- Holds a shaft's bearings and magnetic seal in a vacuum chamber wall. 300 a year.
- Distances in mm from the motor face. At 0: motor flange, centred on 58, six M4 on 50.
- At 45: flat chamber wall, port 54 H7, six M5 screws on 72, O-ring 54 × 3. A guard fits the 80 rim, with six M5 screws between the others.
- Bearings: 42 outside, sliding, 5 to 18; 40 outside, 36.4 to 48.4, clamped toward the vacuum by an M42 × 1 ring engaged from 25 to 33.
- Loose ring, 35.9 outside, 48.8 to 50.4.
- Seal: 35 outside with O-rings, 50.4 to 67; air pushes it inward with 60 N. Its 0.13 gap needs bores in line within 0.008.
- Turning flange: 44 across, from 73; screw tips stand 3 behind it.
- Loads: up to 655 N radial per bearing, 300 N thrust.
- 90 °C; 10⁻⁸ mbar inside.

The body surrounds a magnetic seal and faces vacuum, so it is 304 stainless: nonmagnetic and clean. It is turned from bar.

The seal needs its bores in line, so they step down from the motor end: 42, thread, 40, 36, 35. Seats, shoulder and seal bore are then ground in one holding, with run-out grooves for the wheel. A 1.5 mm lead-in protects the seal's O-rings.

A 2 mm lip with a 28 mm hole stops the seal. Six 2 mm holes through it vent the space at the seal's edge. Beyond it, a recess 46 wide and 6 deep leaves 1 mm round the turning flange and 4 mm behind it for screw tips.

The wall O-ring lies in a face groove from 55 to 63, 2.3 deep. That squeezes it by 23%, and the flange still seats metal to metal. The pilot's root is undercut, so a port edge that is only deburred does not hold the flange off.

The model, in CadQuery:

```python
"""Housing."""

import math
import cadquery as cq

EDGE = 0.5
ROOT_R = 0.4
MOUTH = 0.5  # a hole's countersink is so much wider than the hole
G6, G7, H5 = 0.01, 0.02, 0.01  # the play that these ISO fits give
RELIEF_DEPTH = 0.3
RELIEF_L = 2.5
RELIEF_RAMP = 1.1
M4, M5, M42 = 4, 5, 42
PITCH = {M4: 0.7, M5: 0.8, M42: 1}
TAP_ROOM = 3  # drilled on under a blind thread
HOLES = 6  # in every pattern
STAGGER = 180 / HOLES
AIR_D, AIR_L = 58 - G7, 30  # centres the motor flange
MOTOR_PCD, MOTOR_TAP_L = 50, 8
FLANGE_D, FLANGE_T, FLANGE_PCD, BOLT_HOLE_D = 80 - G7, 15, 72, 5.5
VACUUM_D, VACUUM_L = 53.95 - 0.02, 30  # toleranced 0/-0.05
PILOT_D, PILOT_L = 54 - G7, 8  # centres in the chamber wall
FACE_GROOVE, FACE_GROOVE_DEPTH = (55, 63), 2.3  # stretches its O-ring 2% and squeezes it 23%
SEAL_BORE_D = 35  # ground H5
LEAD_IN_D, LEAD_IN_L = 36, 1.5  # for the poles' O-rings
RUN_OUT_DEPTH, RUN_OUT_W, THREAD_RUN_OUT_W = 0.2, 0.8, 2.5  # for grinding wheel and threading tool
THREAD_Z, THREAD_L = 25, 8  # takes the lock ring
LIP_D, LIP_T = 28, 2  # carries the pole stack against the air pressure
VENT_D, VENT_PCD = 2, 33  # through the lip, so that no air is trapped beside the pole
RECESS_D, RECESS_DEPTH = 46, 6  # room for the load flange, and 4 behind it for the tips of screws
THREAD_END_Z = THREAD_Z + THREAD_L
LOCATING_SEAT_Z = THREAD_END_Z + THREAD_RUN_OUT_W
MOUNT_Z = AIR_L + FLANGE_T
HOUSING_L = MOUNT_Z + VACUUM_L
RECESS_Z = HOUSING_L - RECESS_DEPTH
LIP_Z = RECESS_Z - LIP_T
TEETH = 8
TOOTH_W = 0.3
TOOTH_GROOVE_W = 0.7
MAGNET_T = 2
TOOTH_PITCH = TOOTH_W + TOOTH_GROOVE_W
POLE_W = TEETH * TOOTH_PITCH - TOOTH_GROOVE_W
POLE_Z = LIP_Z - 2 * POLE_W - MAGNET_T
LOCATING_D = 40
BEARING_D = 42
LOCATING_SEAT_D, FLOATING_SEAT_D = LOCATING_D + H5, BEARING_D + G6
POLE_SPACER_L = 1.6
STACK_PLAY = 0.4  # so that neither clamp nor thrust reaches the magnet
SHOULDER_Z = POLE_Z - POLE_SPACER_L - STACK_PLAY


def turned(*corners):
    """A turned piece, from its corners as (diameter, z)."""
    half = cq.Workplane("XZ").polyline([(d / 2, z) for d, z in corners]).close()
    return half.revolve(360, (0, 0, 0), (0, 1, 0))


def ring(bore, d, z, length):
    return turned((bore, z), (d, z), (d, z + length), (bore, z + length))


def rims(piece, *corners):
    """The round edges of a turned piece at these (diameter, z)."""
    circles = piece.edges("%CIRCLE").vals()
    return piece.newObject(
        [min(circles, key=lambda e: math.dist((2 * e.radius(), e.Center().z), corner)) for corner in corners])


def facing_air(z):
    return cq.Workplane(cq.Plane((0, 0, z), (1, 0, 0), (0, 0, -1)))


def facing_vacuum(z):
    return cq.Workplane("XY", origin=(0, 0, z))


def relief(d, shoulder_z, way=1):
    """The corners of the undercut before a shoulder, which is met going this way along the axis."""
    start, root_d = shoulder_z - way * RELIEF_L, d - 2 * RELIEF_DEPTH
    return (d, start), (root_d, start + way * RELIEF_RAMP), (root_d, shoulder_z)


def run_outs():
    """The grooves in the housing's bore, as (diameter, z of the far flank, width)."""
    grooves = [(M42, THREAD_Z, THREAD_RUN_OUT_W), (M42, LOCATING_SEAT_Z, THREAD_RUN_OUT_W),
               (LOCATING_D, SHOULDER_Z, RUN_OUT_W), (SEAL_BORE_D, LIP_Z, RUN_OUT_W)]
    return [(d + 2 * RUN_OUT_DEPTH, z, width) for d, z, width in grooves]


pilot_relief = relief(PILOT_D, MOUNT_Z, -1)
housing = turned(
    (FLOATING_SEAT_D, 0), (AIR_D, 0), (AIR_D, AIR_L), (FLANGE_D, AIR_L), (FLANGE_D, MOUNT_Z),
    *reversed(pilot_relief), (PILOT_D, MOUNT_Z + PILOT_L), (VACUUM_D, MOUNT_Z + PILOT_L + EDGE),
    (VACUUM_D, HOUSING_L), (RECESS_D, HOUSING_L), (RECESS_D, RECESS_Z), (LIP_D, RECESS_Z), (LIP_D, LIP_Z),
    (SEAL_BORE_D, LIP_Z), (SEAL_BORE_D, POLE_Z + LEAD_IN_L), (LEAD_IN_D, POLE_Z), (LEAD_IN_D, SHOULDER_Z),
    (LOCATING_SEAT_D, SHOULDER_Z), (LOCATING_SEAT_D, LOCATING_SEAT_Z),
    (M42, LOCATING_SEAT_Z), (M42, THREAD_Z), (FLOATING_SEAT_D, THREAD_Z))
housing = rims(housing, (FLOATING_SEAT_D, 0), (AIR_D, 0), (FLANGE_D, AIR_L), (FLANGE_D, MOUNT_Z), (VACUUM_D, HOUSING_L),
               (RECESS_D, HOUSING_L), (LIP_D, RECESS_Z), (LOCATING_SEAT_D, LOCATING_SEAT_Z)).chamfer(EDGE)
housing = rims(housing, (AIR_D, AIR_L), pilot_relief[-1], (RECESS_D, RECESS_Z)).fillet(ROOT_R)
housing = housing.cut(ring(*FACE_GROOVE, MOUNT_Z - FACE_GROOVE_DEPTH, FACE_GROOVE_DEPTH))
for d, z, width in run_outs():
    housing = housing.cut(ring(LIP_D, d, z - width, width))
housing = (
    housing.copyWorkplane(facing_vacuum(RECESS_Z))
    .polarArray(VENT_PCD / 2, 0, 360, HOLES)
    .hole(VENT_D, LIP_T)
)
housing = (
    housing.copyWorkplane(facing_air(0))
    .polarArray(MOTOR_PCD / 2, 0, 360, HOLES)
    .cskHole(M4, M4 + MOUTH, 90, MOTOR_TAP_L)
)
housing = (
    housing.copyWorkplane(facing_air(0))
    .polarArray(MOTOR_PCD / 2, 0, 360, HOLES)
    .hole(M4 - PITCH[M4], MOTOR_TAP_L + TAP_ROOM)
)
for d, start in (M5, 0), (BOLT_HOLE_D, STAGGER):
    for side in facing_air(AIR_L), facing_vacuum(MOUNT_Z):
        housing = (
            housing.copyWorkplane(side)
            .polarArray(FLANGE_PCD / 2, start, 360, HOLES)
            .cskHole(d, d + MOUTH, 90, FLANGE_T)
        )

result = housing
```
